- Closes the underside of a hydraulic valve housing and lets its hoses through.
- Datum: middle of the housing's width; y out from the mast.
- The part fits between side walls 299 mm apart, in front of a 3 mm back sheet whose bends have a 3 mm inner radius. The housing is 256 mm deep.
- Ten 12 mm hoses come straight down: five pairs, 42 mm apart, at y 128 and 152.
- Two more hoses pass about 115 mm to one side of the middle, at y 132 and 148, and two 4 mm switch leads about 100 mm to that same side, at y 154. Control leads pass about 115 mm to the other side, at y 140 and 148.
- The front cover is held by M6 screws, 130.5 mm to each side and 19 mm above the underside.
- Spray from below; hoses move slightly. 150 a year.

All the lines lie in one band, so one slot serves them better than a dozen holes, and a hose can be changed with its fitting on. The slot is 250 × 44 mm, centred 140 mm from the mast. It leaves 4 mm beside the hose rows, enough for rubber edge trim. Its corners have a 10 mm radius.

With the trim on, the slot stays open round the lines by about 86 cm², so spray from below gets into the housing. This floor does not stop it, and a slit rubber sheet over the slot would still leak where the hoses move. The valves must therefore stand the spray themselves: their designer is asked for coils, switches and plugs sealed to IP65 with the leads plugged in, and for the same seal on any joint between leads inside the housing.

The part is laser-cut from 3 mm DC01 and bent once. The 30 mm lip at the front closes the edge, stiffens the sheet where the slot weakens it, and carries two pressed-in M6 nuts for the cover.

Small cuts at the two rear corners clear the inside bends of the housing. The sheet is then welded in, level with the bottom edge.

The model, in OpenSCAD:

```openscad
// Valve box floor, drawn upside down: z = 0 is its underside, and -z points up into the housing.

$fn = 96;
eps = 0.01;

T3 = 3.04;
CLINCH = [8.75, 11, 4];  // M6 self-clinching nut: hole, body, height
MAST_HALF = 60;
VALVE_BOX = [[1575, 1880], 256, [655, 955]];
BOX_BEND = 3;
BOX_LIP = 30;
COVER_INSET = [22, 19];
VALVE_SLOT = [250, 44];
LEVER_Y = 200;

function arc(centre, r, from, to, steps = $fn / 4) =
    [for (i = [0 : steps])
        let (a = from + (to - from) * i / steps)
        centre + r * [cos(a), sin(a)]];

// The section of the bent sheet: x runs out from the mast, y is up.
module folded(depth, lip, thickness, radius) {
    outer = radius + thickness;
    centre = [depth - outer, -outer];
    polygon(concat(
        [[depth, -lip]],
        arc(centre, outer, 0, 90),
        [[thickness, 0], [thickness, -thickness]],
        arc(centre, radius, 90, 0),
        [[depth - thickness, -lip]]
    ));
}

// Top or floor of a box, with the lip that takes the cover's screws; y runs out from the mast.
module box_lid(box) {
    half = (box[0][1] - box[0][0]) / 2;
    depth = box[1];
    inside = half - T3;
    corner = BOX_BEND + 1;

    difference() {
        rotate([90, 0, 90])
            linear_extrude(2 * inside, center = true)
                folded(depth, BOX_LIP, T3, BOX_BEND);

        for (side = [0, 1]) mirror([side, 0, 0]) {
            translate([inside, T3, -T3 - eps])
                linear_extrude(T3 + 2 * eps)
                    polygon([[-corner - eps, -eps], [eps, -eps], [eps, corner + eps]]);

            translate([half - COVER_INSET[0], depth + eps, -COVER_INSET[1]])
                rotate([90, 0, 0])
                    cylinder(d = CLINCH[0], h = T3 + 2 * eps);
        }
    }
}

difference() {
    box_lid(VALVE_BOX);

    // for the hoses; it lets spray in, so the valves need IP65
    translate([0, LEVER_Y - MAST_HALF, -T3 - eps])
        linear_extrude(T3 + 2 * eps)
            offset(r = 10) offset(delta = -10)
                square(VALVE_SLOT, center = true);
}
```
